In a pool robot's sealed unit one part must clamp the steel ballast, hold the battery pack and carry the control board. Datum: the unit's axis at the ballast's top, mm.

- Housing wall: radius 55.4.
- Ballast: steel plates stacked 16 high on either side, from X ±16 out to radius 54, cut back to 46.5 across round the motor.
- Four studs take 3.5 tapping screws at (±26.5, ±34); they end 0.6 below the ballast's top.
- Pack: 19 × 56 with round ends, 68 high, 150 g, centred at X −36, standing on the ballast. A foam pad holds it from above.
- Motor: 44.5 across, on the axis, its can from Z −1 to 65. Through vents that face ±X at Z 8 to 14 and 54.5 to 60.5 it sheds about 10 W of warm air, which must not blow on the pack.
- Switch, socket and wires: 28 wide in X, out to Y ±47.
- Board: underside at Z 33, with 2.9 screws at (31, ±22) and (48, 0); 7.9 of thread is left below it.

It is dry inside. 50,000 a year.

One ABS moulding does all three jobs. Its floor is a 2.5 mm disc of 54.8 mm radius, screwed to the four studs. Since these end 0.6 mm low, the screws pull the disc onto the steel and clamp it.

The disc is open in the middle for the motor, with a 30 × 95 mm slot for switch, socket and wires. It is also open under the pack, which stands directly on the ballast. A wall 30 mm high rings the pack with 0.3 mm of room a side at the foot, widening upward for draft. On the motor's side the wall rises to 61 mm, as a shield against the warm air.

Three posts, 8.5 mm at the foot, rise to Z 33 for the board. They are cored from below, so the floor shows no sinks, and have 8.5 mm deep pilot holes for the screws.

Everything draws along Z, so the mould needs no slides.

The part in CadQuery (millimetres):

```python
"""Carrier. Clamps the ballast, rings the pack that stands on it, shields it from the motor's warm air and holds the board on three posts.

Z 39 here is the ballast's top, the brief's Z 0.
"""

import math
import cadquery as cq

WALL = 3  # sealed unit
THIN = 2.5  # inner mouldings
DRAFT = 1
TAP_CLEAR = 3.9
SMALL_PILOT = 2.3
SMALL_L = 9.5
UNIT_FLOOR_Z = 20
UNIT_R = 58
LID_Z = 110
INSIDE_Z = UNIT_FLOOR_Z + WALL
BALLAST_T = 4
BALLAST_LAYERS = 4
BALLAST_X = 16
STUDS = [(x, y) for x in (26.5, -26.5) for y in (34, -34)]
CARRIER_Z = INSIDE_Z + BALLAST_LAYERS * BALLAST_T
CARRIER_TOP_Z, CRADLE_H, SHIELD_H, WIRE_WAY_L = CARRIER_Z + THIN, 30, 61, 95
PACK_X = -36
PACK_W = 19
PACK_L = 56
BOARD_Z = 72
BOARD_HOLES = [(31, 22), (31, -22), (48, 0)]
MOTOR_RING_D = 44.5


def mirrored(*corners):
    """The corners of a half outline, followed by their images across its second axis."""
    return [*corners, *[(-u, v) for u, v in reversed(corners)]]


def level(z):
    return cq.Workplane("XY", origin=(0, 0, z))


def slope(length, angle=DRAFT):
    return length * math.tan(math.radians(angle))


def pilot(d, mouth, end, angle=0.6 * DRAFT):
    """A cored hole along Z with a lead-in at its mouth, d across at half its depth."""
    r, lead, taper = d / 2, math.copysign(0.4, end - mouth), slope(abs(end - mouth) / 2, angle)
    return (
        cq.Workplane("XZ")
        .polyline([(0, mouth), (r + taper + 0.4, mouth), (r + taper, mouth + lead), (r - taper, end), (0, end)])
        .close()
        .revolve(360, (0, 0, 0), (0, 1, 0))
    )


cradle = (
    level(CARRIER_TOP_Z)
    .center(PACK_X, 0)
    .slot2D(PACK_L + 2 * THIN + 1, PACK_W + 2 * THIN + 1, 90)
    .extrude(SHIELD_H, taper=0.6 * DRAFT)
)
# drawn at the shield's top, facing down
room = (
    cq.Workplane(cq.Plane((PACK_X, 0, CARRIER_TOP_Z + SHIELD_H), (1, 0, 0), (0, 0, -1)))
    .slot2D(PACK_L + 2, PACK_W + 2, 90)
    .extrude(SHIELD_H + THIN, taper=0.6 * DRAFT)
)

cut_back = mirrored(
    (PACK_L, CARRIER_Z),
    (PACK_L, CARRIER_TOP_Z + CRADLE_H),
    (PACK_L / 2 - 5, CARRIER_TOP_Z + CRADLE_H),
    (PACK_L / 2 - 8, LID_Z),
)
walls = (
    cradle
    .intersect(cq.Workplane("YZ").polyline(cut_back).close().extrude(UNIT_R, both=True))
    .cut(
        level(CARRIER_TOP_Z + CRADLE_H)
        .center(PACK_X - PACK_W / 2, 0)
        .rect(PACK_W, 2 * PACK_L)
        .extrude(SHIELD_H)
    )
)

wire_way = level(CARRIER_Z).rect(2 * BALLAST_X - 2, WIRE_WAY_L).extrude(THIN).edges("|Z").fillet(8)
carrier = (
    level(CARRIER_Z)
    .circle(UNIT_R - WALL - 0.2)
    .circle(MOTOR_RING_D / 2 + 1)
    .extrude(THIN)
    .cut(wire_way)
    .cut(level(CARRIER_Z).pushPoints(STUDS).circle(TAP_CLEAR / 2).extrude(THIN))
    .union(walls)
    .cut(room)
)

posts = level(CARRIER_TOP_Z).pushPoints(BOARD_HOLES).circle(8.5 / 2).extrude(BOARD_Z - CARRIER_TOP_Z, taper=1.8 * DRAFT)
cores = (
    level(CARRIER_Z)
    .pushPoints(BOARD_HOLES)
    .circle(4.6 / 2)
    .extrude(BOARD_Z - SMALL_L - 1 - CARRIER_Z, taper=1.8 * DRAFT)
)
carrier = carrier.union(posts).cut(cores)
for x, y in BOARD_HOLES:
    carrier = carrier.cut(pilot(SMALL_PILOT, BOARD_Z, BOARD_Z - SMALL_L + 1).translate((x, y, 0)))

result = carrier
```
